- Closes the top of an electrics box that stands round the front half of a robot's column. Mains terminals lie below, so it may open only with a tool.
- Datum: column axis, y to the back.
- Box outside: x ±183, front at y -280. The back panels' front faces are at y -2.
- It rests on inward lips 20 mm wide along the front and both sides; the left lip stops at y -45.
- The lips have M4 threads at (±125, -268) and (±171, -241).
- The box is earthed, and the lid must take its earth through its screws.
- The column is 115 mm in diameter, stays in place, and rises through the lid's plane.
- No load but a hand or a laid-down tool. Indoors, in view of guests.
- 150 needed yearly.

The column can't be removed to open the box, so the lid must come away round it. A half-round notch of 117 mm, open to the back, leaves 1 mm round the column and lets the lid slide off forwards.

It is a flat 2 mm aluminium sheet, laser-cut and powder-coated black. On top, a 13 mm circle round each hole is masked from the powder, so that the washers bear on bare metal and the screws earth the lid. The lips below carry its front and sides, so it needs no folds. Its outline follows the box at 366 mm wide and stops 0.3 mm short of the back panels.

Six 4.5 mm holes take socket screws on 12 mm washers. Four match the lips' threads, which all sit toward the front. With those alone the rear lies loose on the side lips and can be raised without a key: the lips' rounded bends leave fingertips a hold under the side edges, and the rear edge is 239 mm behind the last screws. Even reckoned without the notch, about 45 N there bends the sheet up 12 mm, which lets a finger in over the mains. So the other two holes are at (±171, -85), 83 mm from the rear edge. The same 45 N on one rear corner, borne by a strip of sheet only 60 mm wide, then raises it 3 mm. The side lips have no threads there: one M4 thread in each, below the hole, is asked of the box sides' designer, and the rear is held only once they are in. The screws come out before the lid slides, so it still clears the column.

The part in OpenSCAD (millimetres):

```openscad
// Box lid.

$fn = 96;
eps = 0.01;

CLEAR_4 = 4.5;

SHEET_T = 2;
BOX_X = 183;
BOX_FRONT = -280;
BOX_TOP = 226;
BOX_EAVES = BOX_TOP - SHEET_T;
LID_SCREWS = [[-125, BOX_FRONT + 12], [125, BOX_FRONT + 12], [12 - BOX_X, -241], [BOX_X - 12, -241],
              [12 - BOX_X, -85], [BOX_X - 12, -85]];  // the last two keep the rear down over the mains
COLUMN_D = 115;

// A rod along z from z0 to z1.
module rod(d, z0, z1) {
    translate([0, 0, z0])
        cylinder(d = d, h = z1 - z0);
}

// Holes through the sheet at each screw place.
module drill(places, d) {
    for (p = places)
        translate(p)
            rod(d, BOX_EAVES - eps, BOX_TOP + eps);
}

// A rectangle with round corners.
module rounded(x0, x1, y0, y1, radius) {
    translate([x0 + radius, y0 + radius])
        offset(r = radius)
            square([x1 - x0 - 2 * radius, y1 - y0 - 2 * radius]);
}

module lid() {
    difference() {
        translate([0, 0, BOX_EAVES])
            linear_extrude(SHEET_T)
                rounded(-BOX_X, BOX_X, BOX_FRONT, -SHEET_T - 0.3, 2);
        rod(COLUMN_D + 2, BOX_EAVES - eps, BOX_TOP + eps, $fn = 360);
        drill(LID_SCREWS, CLEAR_4);
    }
}

lid();
```
